- Task: keep a gripper's jaw parallel while the finger swings. Two such pieces work side by side, one on each face of the gripper.
- Each joins two 4 mm steel pins, 57 mm apart. One pin turns in the gear case's 8 mm wall, the other in the fingertip's 30 mm boss; both must be fast in this piece.
- It moves flat along the outside of the case, with 0.2 mm between them. Outward the space is free.
- Load: up to 450 N along the line between the pins, pull or push, when the jaw's very tip grips a wide object.
- The gripper is wiped daily.
- 240 are needed each year.

With a pin at each end and nothing between, this link's force runs straight from pin to pin, with none across its width. A straight bar is the right shape: 57 mm between centres, 10 mm wide, with round ends that clear their neighbours at any angle.

I mill it from 4 mm 6061-T6 plate. Beside a pin 6 × 4 = 24 mm² of metal remains, so 450 N gives 19 MPa. But the pins bear at the mouths of their bores, about 3 mm to one side of the plate's middle, and so bend it too: 450 × 3 / (6 × 4² / 6) = 84 MPa. That makes 103 MPa, against a yield point of about 275 MPa. The pin presses on its hole with 450 / (4 × 4) = 28 MPa, and its tilting adds 450 × 3 / (4 × 4² / 6) = 127 MPa at the hole's edge, 155 MPa in all, which the plate also bears. Pushed, the bar would buckle only at about 11 kN. Strength would allow a thinner plate, but the pins need length to sit firmly and square.

Both holes are reamed to 3.98 mm, so the 4 mm pins are pressed in. All turning then happens in the case and the fingertip, where the bores are longer, and wear there is slower than it would be in a 4 mm plate.

The part in FreeCAD (millimetres):

```python
"""Finger inner link."""

import FreeCAD as App
import Part
from FreeCAD import Vector

LINK = 57
LINK_R = 5
LINK_T = 4
PIN_D = 4
TIGHT = PIN_D - 0.02


def inner_link_face():
    top = Part.LineSegment(Vector(LINK, LINK_R, 0), Vector(0, LINK_R, 0))
    left = Part.Arc(Vector(0, LINK_R, 0), Vector(-LINK_R, 0, 0), Vector(0, -LINK_R, 0))
    bottom = Part.LineSegment(Vector(0, -LINK_R, 0), Vector(LINK, -LINK_R, 0))
    right = Part.Arc(Vector(LINK, -LINK_R, 0), Vector(LINK + LINK_R, 0, 0), Vector(LINK, LINK_R, 0))
    return Part.Face(Part.Wire([edge.toShape() for edge in (top, left, bottom, right)]))


link = inner_link_face().extrude(Vector(0, 0, LINK_T))
holes = [Part.makeCylinder(TIGHT / 2, LINK_T, Vector(x, 0, 0)) for x in (0, LINK)]

result = link.cut(holes)
Part.show(result)
```
